- Carries the changeover gear of a 690 V hand-operated switch in front of two switch noses.
- Datum: handle axis, x right, y up. z = 0 is the plane on which the racks slide, forward positive.
- Noses: flat fronts at z = -9.3, 40 mm high, with 2.4 mm pilot holes, 8.5 mm deep, at x ±26.2, y ±14.5.
- Two pinions at x ±26.2: hubs 7.8 mm across at z = 0, narrowing 1° a side, 9.2 mm long.
- Two racks, 36 mm high: outer ends at x ±41.5 when home, sliding 12 mm inward.
- Selector: 5.5 mm journal ending at z = -2, with a 5 mm screw head behind it.
- Front cover: 91 × 40.8 mm inside; windows 8 × 2.3 mm in its top and bottom walls at x ±26, starting at z = 0.
- The cover passes on 4 Nm from the handle.
- Indoors; must insulate and resist fire. 30,000 a year.

The gear has to stand 9.3 mm off the noses, and everything that slides or turns needs a guide. One moulding in flame-retardant glass-filled nylon does this and insulates.

A 2 mm plate stands on a plinth ring, 84 × 37.6 mm, that fits the noses' flat fronts. At each pinion a tube makes the bearing the full 9.3 mm long, because 2 mm of plate would let the overhung gear tilt. Its bore tapers with the hub and leaves 0.2 mm play.

The racks pass over the four screws, so the heads sit 7.3 mm down, on 2 mm floors that rest on the noses. At 4 Nm each screw sees 4 / (4 × 0.030) = 33 N sideways.

A frame 3 mm high guides the racks with 0.3 mm play and stops them 0.2 mm beyond home. The 5.6 mm centre hole bears the selector's journal and lets its screw head through.

Four barbs reach 1 mm into the cover's windows. The tool parts under them, so it needs no slides.

The model, in CadQuery:

```python
"""Back plate."""

import cadquery as cq

DRAFT, WEB, WALL, RIB, BARB = 0.6, 1.2, 1.6, 2, 1
PLAY, FIT = 0.2, 0.1
WIDTH = 52.4
NOSE_Z = 62.2
FRONT_H = 44
FRONT_Z = 69.5
CATCH_X = 26
CATCH_W = 8
CATCH_L = 2.3
PLATE_W, PLATE_Z, PLINTH_W, PLINTH_H, GUIDE_L = 90.8, FRONT_Z + RIB, 84, 37.6, 3
PLINTH_L = PLATE_Z - NOSE_Z
FIX_Y = 14.5
FIX_D = 2.9
FIX_BOSS = 6.5
PINION_HUB = 7.8
RACK_H = 36
RACK_END = 41.5
PIVOT_D = 5.5


def below(z):
    """A workplane at height z that faces down."""
    return cq.Workplane(cq.Plane(origin=(0, 0, z), xDir=(1, 0, 0), normal=(0, 0, -1)))


def rounded(w, h, r):
    return cq.Sketch().rect(w, h).vertices().fillet(r)


edge, way = FRONT_H / 2 - WALL - FIT, 2 * (RACK_END + PLAY)
depth = PLINTH_L - RIB
pinions = [(-WIDTH / 2, 0), (WIDTH / 2, 0)]

plate = below(0).rect(PLATE_W, 2 * edge).extrude(RIB)

# plinth that stands on the noses
plinth = (
    below(-RIB)
    .placeSketch(rounded(PLINTH_W, PLINTH_H, 2 * WALL))
    .extrude(depth, taper=DRAFT)
)
hollow = (
    below(-RIB)
    .placeSketch(rounded(PLINTH_W - 2 * WALL, PLINTH_H - 2 * WALL, WALL))
    .extrude(depth, taper=-DRAFT)
)
plate = plate.union(plinth.cut(hollow))

# rack guides and their end stops
guides = (
    cq.Workplane("XY")
    .rect(way + 2 * WALL, RACK_H + 2 * (PLAY + WALL))
    .rect(way, RACK_H + PLAY + FIT)
    .extrude(GUIDE_L)
)
plate = plate.union(guides)

# pinion bearings
plate = plate.union(
    below(-RIB).pushPoints(pinions).circle(PINION_HUB / 2 + RIB).extrude(depth, taper=DRAFT)
).cut(
    below(0).pushPoints(pinions).circle((PINION_HUB + PLAY) / 2).extrude(PLINTH_L, taper=1)
)

# the screws are sunk under the racks
plate = (
    plate.union(
        below(-RIB)
        .rarray(WIDTH, 2 * FIX_Y, 2, 2)
        .circle((FIX_BOSS + RIB) / 2)
        .extrude(depth, taper=DRAFT)
    )
    .cut(
        below(0)
        .rarray(WIDTH, 2 * FIX_Y, 2, 2)
        .circle((FIX_BOSS - 0.5) / 2)
        .extrude(depth, taper=DRAFT)
    )
    .cut(
        below(0)
        .rarray(WIDTH, 2 * FIX_Y, 2, 2)
        .circle((FIX_D + 0.4) / 2)
        .extrude(PLINTH_L)
    )
)

plate = (
    plate.copyWorkplane(cq.Workplane("XY"))
    .pushPoints([(0, 0)])
    .cskHole(PIVOT_D + FIT, PIVOT_D + 0.8, 90, depth=RIB)
)

# catches for the front cover
catches = (
    cq.Workplane("YZ")
    .polyline(
        [
            (edge - WALL, 0),
            (edge + BARB + FIT, 0),
            (edge + BARB + FIT, 0.6),
            (edge, CATCH_L - FIT),
            (edge - WEB, CATCH_L - FIT),
        ]
    )
    .close()
    .extrude(CATCH_W / 2 - PLAY, both=True)
    .mirror("XZ", union=True)
)
plate = plate.union(catches.translate((CATCH_X, 0, 0))).union(
    catches.translate((-CATCH_X, 0, 0))
)

result = plate
```
